Inside an air drive, two nested springs must be held compressed as a pack, so that the pack can rest on the drive's floor or rise 6 mm with the piston tube. The floor is zero: the tube carries a 41 mm collar whose top stands at 50 mm in the rest position and which drops 45 mm from there when the drive works, with a 34 mm sleeve above it. The springs, 96 mm outside with 8 mm wire and 76 mm outside with 6.5 mm wire, press down on this part with 1240 and 800 N at rest and 2890 N together at full stroke, when the floor supports it; the room round it is 100 mm wide, and 1,800 are needed a year.

The part is a hat: its brim carries the springs, and its crown hangs on the collar. The inside height of 50 mm sets the rest position.

The crown has a 35 mm hole for the 34 mm sleeve. The wall is 49 mm inside, clear of the collar, and 55 mm outside, which leaves 4 mm to the inner spring. The brim is 94 mm across.

The worst case is the lifted pack, with nothing under the brim. The springs then bend it about the wall with (1240 × 18 + 800 × 8.75) / (π × 52) = 180 N mm per mm. In 3 mm sheet that is about 120 N/mm², which 304 bears. The higher load at full stroke goes straight into the floor.

Spinning needs a mandrel instead of a set of drawing dies, which suits 1,800 a year. It takes two stages with an anneal between.

The part in CadQuery (millimetres):

```python
"""Spring cup."""

import cadquery as cq

STROKE = 45
BASE_TOP_Z = 413
CAGE_COLLAR_T = 5
CAGE_COLLAR_Z = BASE_TOP_Z + STROKE  # the collar lands on the actuator's floor and ends the stroke
CUP_T, CUP_D, CUP_FLANGE_D, CUP_HOLE_D, CUP_BEND = 3, 55, 94, 35, 4
CUP_TOP_Z = CAGE_COLLAR_Z + CAGE_COLLAR_T + CUP_T

# It hangs on the piston tube's collar and cages the two springs, which sets the closed position; air passes round the tube
outer, inner, height = CUP_D / 2, CUP_D / 2 - CUP_T, CUP_TOP_Z - BASE_TOP_Z
outer_bend = CUP_BEND + CUP_T

result = (
    cq.Workplane("XZ")
    .moveTo(CUP_FLANGE_D / 2, 0)
    .lineTo(CUP_FLANGE_D / 2, CUP_T)
    .lineTo(outer + CUP_BEND, CUP_T)
    .tangentArcPoint((-CUP_BEND, CUP_BEND))
    .lineTo(outer, height - outer_bend)
    .tangentArcPoint((-outer_bend, outer_bend))
    .lineTo(CUP_HOLE_D / 2, height)
    .lineTo(CUP_HOLE_D / 2, height - CUP_T)
    .lineTo(inner - CUP_BEND, height - CUP_T)
    .tangentArcPoint((CUP_BEND, -CUP_BEND))
    .lineTo(inner, outer_bend)
    .tangentArcPoint((outer_bend, -outer_bend))
    .close()
    .revolve(360, (0, 0, 0), (0, 1, 0))
)
```
